A pair of these, 44 apart, carries one track's running gear; 600 a year. Coordinates are (y, z), y rearward, z above ground.

- Arm pivots, M12: (-455, 172), (-247, 196.5), (-47, 196.5), (153, 196.5), (350, 183).
- Arm stops, M8: (-433.2, 203.1), (-278.1, 218.3), (-78.1, 218.3), (121.9, 218.3), (318.9, 204.8).
- Shock eyes, M8: (-322.5, 228.8), (-110.8, 252.4), (89.2, 252.4), (289.2, 252.4), (414.7, 274.6). Each bears 5 kN per pair.
- Idler guides, M8: (-415, 257), (-372, 257).
- Roller stands, M8: (-226, 253), (-202, 253), (219, 245), (195, 245).
- Hull bolts, M16: (-300, 246), (-15, 240), (368, 240).
- A tensioner's tenon, 19 x 25.4, centred at (-395.5, 292).
- A bridge on the top edge, z 266, y -134 to 51.

In the same plane, road wheels rise to z 174, rollers of radius 36 turn at (-232, 305) and (225, 297), and another swings 63 from the front pivot. The idler, of radius 62, comes back as far as (-512, 267). Stay within y -490 to 470, below z 325. Mud and stones.

Everything here is a hole or an edge in one plane, so the piece is a flat plate of S355, 6.35 thick, laser cut. One outline serves inner and outer plates on both sides.

Half a shock's 5 kN bears on an M8 bolt with 2,500 / (8 x 6.35) = 49 MPa, which is mild.

The wheels shape the lower edge. It runs at z 207, well above their highest point, and dips only in narrow lobes round the pivots. A lobe on the middle three keeps 12.8 mm of metal under the hole. The nose is trimmed round the front pivot so that the swinging roller passes with over 4 mm.

The top runs at z 266, where the bridge sits. It rises to 315 in front to enclose the tenon's pocket, which has 0.4 of clearance, and makes an ear for the rear shock. A round bite, 2 mm larger in radius than the rear support roller, clears it. The front one turns 3 mm above the top edge, and the idler stays 22 mm ahead of the nose.

The outline's edges are broken by 0.4, for hands and for paint.

CAD program (CadQuery, mm):

```python
"""Carrier plate, drawn lying flat: the brief's y and z are x and y here, from the same origin."""

import math
import cadquery as cq

CLEAR = {3: 3.4, 4: 4.5, 5: 5.5, 6: 6.6, 8: 9, 10: 11, 12: 13, 16: 17}  # clearance drills
EDGE = 0.4
BELT_T = 12
TREAD_H = 10
WHEEL_D = 100
ROLLER_D = 72
TYRE_SINK = 0.5  # tyres press into the track
WHEEL_Z = TREAD_H + BELT_T + WHEEL_D / 2 - TYRE_SINK
WHEELS = [(y, WHEEL_Z) for y in (-388, *(-152 + 200 * k for k in range(4)))]
SUPPORTS = [(-232, 305), (225, 297)]
ARM_WHEEL = (95, -125)
FRONT_PIVOT, REAR_PIVOT = (-455, 172), (350, 183)
PIVOTS = [FRONT_PIVOT, *((y - ARM_WHEEL[0], z - ARM_WHEEL[1]) for y, z in WHEELS[1:-1]), REAR_PIVOT]
PIVOT_BORE = 12.3
STOP_R = 38
TUBE_BORE = 8.4
STOP_ANGLES = (55, 145, 145, 145, 145)
ARM_EYES = ((26, -46), *[(28, -45)] * 3, (52, -90))
SHOCK_ANGLES = (44, 43, 43, 43, 86)
SHOCK = dict(eyes=148, stroke=23, coils=8, preload=8)  # 94 N/mm
REAR_SHOCK = dict(eyes=182, stroke=30, coils=11, preload=11.5)  # 68 N/mm on a longer lever
SHOCKS = (*[SHOCK] * 4, REAR_SHOCK)
CARRIER_T, CARRIER_LOW, CARRIER_TOP, CARRIER_NOSE_Z, CARRIER_END_Y = 6.35, 207, 266, 315, 446
MOUNTS = [(-300, 246), (-15, 240), (368, 240)]
CARRIER_WINDOWS, WINDOW_D = [(-172, 230), (172, 226)], 20
STAND_FEET = ((6, -52), (30, -52))
STAND_WAYS = (1, -1)
GUIDES = [(-415, 257), (-372, 257)]
BLOCK_Y = -405
BLOCK_Z = 292
BLOCK_H = 25.4
TENON_L = 19


def polar(r, degrees, about=(0, 0)):
    return about[0] + r * math.cos(math.radians(degrees)), about[1] + r * math.sin(math.radians(degrees))


def plus(a, b, times=1):
    return a[0] + times * b[0], a[1] + times * b[1]


STOPS = [polar(STOP_R, angle, pivot) for angle, pivot in zip(STOP_ANGLES, PIVOTS)]
LOWER_EYES = [plus(pivot, eye) for pivot, eye in zip(PIVOTS, ARM_EYES)]
UPPER_EYES = [polar(size["eyes"], angle, eye) for size, angle, eye in zip(SHOCKS, SHOCK_ANGLES, LOWER_EYES)]
STAND_BOLTS = [(y + way * u, z + v) for (y, z), way in zip(SUPPORTS, STAND_WAYS) for u, v in STAND_FEET]
CARRIER_BOLTS = STOPS + UPPER_EYES + GUIDES + STAND_BOLTS

(front_y, front_z), (rear_y, rear_z) = FRONT_PIVOT, UPPER_EYES[-1]
nose_y, ear_z = GUIDES[0][0] - 13, CARRIER_NOSE_Z
nose = [(nose_y, ear_z), (nose_y, front_z + 64), (front_y - 24, front_z + 4), (front_y - 9, front_z - 23),
        (front_y + 17, front_z - 19), (front_y + 65, CARRIER_LOW)]
lobes = [p for y, z in PIVOTS[1:] for p in ((y + z - CARRIER_LOW - 34, CARRIER_LOW), (y - 13, z - 19), (y + 13, z - 19),
                                              (y - z + CARRIER_LOW + 34, CARRIER_LOW))]
back = [(CARRIER_END_Y, CARRIER_LOW), (CARRIER_END_Y, CARRIER_TOP), (rear_y + 12, rear_z + 12), (rear_y - 12, rear_z + 12),
        (rear_y - 34, CARRIER_TOP), (nose_y + 79, CARRIER_TOP), (nose_y + 56, ear_z)]
outline = (
    cq.Sketch()
    .polygon([*nose, *lobes, *back, nose[0]])
    .vertices()
    .fillet(10)
    .reset()
    .push([SUPPORTS[1]])
    .circle(ROLLER_D / 2 + 2, mode="s")
    .reset()
    .push(CARRIER_WINDOWS)
    .circle(WINDOW_D / 2, mode="s")
    .reset()
)
plate = cq.Workplane("XY").placeSketch(outline).extrude(CARRIER_T)
plate = plate.faces("|Z").edges().chamfer(EDGE)
plate = (
    plate.faces(">Z")
    .workplane(origin=(0, 0, 0))
    .pushPoints([(BLOCK_Y + TENON_L / 2, BLOCK_Z)])
    .rect(TENON_L + 0.4, BLOCK_H + 0.4)
    .cutThruAll()
)
for spots, d in ((PIVOTS, PIVOT_BORE), (CARRIER_BOLTS, TUBE_BORE), (MOUNTS, CLEAR[16])):
    plate = plate.faces(">Z").workplane(origin=(0, 0, 0)).pushPoints(spots).hole(d)

result = plate
```
